To make a plush cat purr, a small motor spins an unbalanced weight at 4,000 rpm. We want at least 1 N of shaking force from it.

Measure from the motor's front face. The shaft is 2 mm across and 8 mm long. Screw heads beside it stand 2.6 mm high, and the housing's floor is at 9.5 mm. The round wall about it has a radius of 12.3 mm. The motor gives 0.6 mN·m in running and 3 mN·m at a standstill, and must start with the weight in any position.

The weight must never creep along the shaft or come off, as nobody can reach it once the toy is sewn up. We need 50,000 a year.

Force comes from mass times offset, so the weight is a half disc of 7 mm radius and 4 mm thickness round a small hub. Sintered bronze is dense, and a constant section presses in one stroke.

At 7.2 g/cm³ it weighs 2.4 g, with its centre 2.6 mm off the shaft. At 419 rad/s that gives 0.0024 × 0.0026 × 419² ≈ 1.1 N. Lifting it from rest takes only 0.06 mN·m.

The 1.98 mm bore is a press fit on the 2 mm shaft. The hub's 2.6 mm radius leaves 1.6 mm of metal round it, and a 0.3 mm chamfer on the motor's side starts the shaft straight.

Pressed flush with the shaft's end, the weight lies between 4 and 8 mm. It clears the screw heads by 1.4 mm and the floor by 1.5 mm.

The part in build123d (millimetres):

```python
"""Eccentric weight. z = 0 is its face toward the motor, 4 mm from the motor's front face; Z points away from the motor."""

from build123d import *

WEIGHT_R = 7
WEIGHT_HUB = 2.6
WEIGHT_T = 4
WEIGHT_BORE = 1.98
WEIGHT_LEAD = 0.3  # it is pressed flush with the shaft's end, against an anvil under the other end


def weight_outline():
    with BuildSketch() as outline:
        Circle(WEIGHT_R)
        Rectangle(2 * WEIGHT_R, WEIGHT_R, align=(Align.CENTER, Align.MAX), mode=Mode.INTERSECT)
        Circle(WEIGHT_HUB)
        fillet(outline.vertices().filter_by(lambda v: abs(v.Y) < 0.01), 0.8)
    return outline.sketch


with BuildPart() as weight:
    extrude(weight_outline(), WEIGHT_T)
    Hole(WEIGHT_BORE / 2)
    chamfer(weight.faces().sort_by(Axis.Z)[0].inner_wires().edges(), WEIGHT_LEAD)

result = weight.part
```
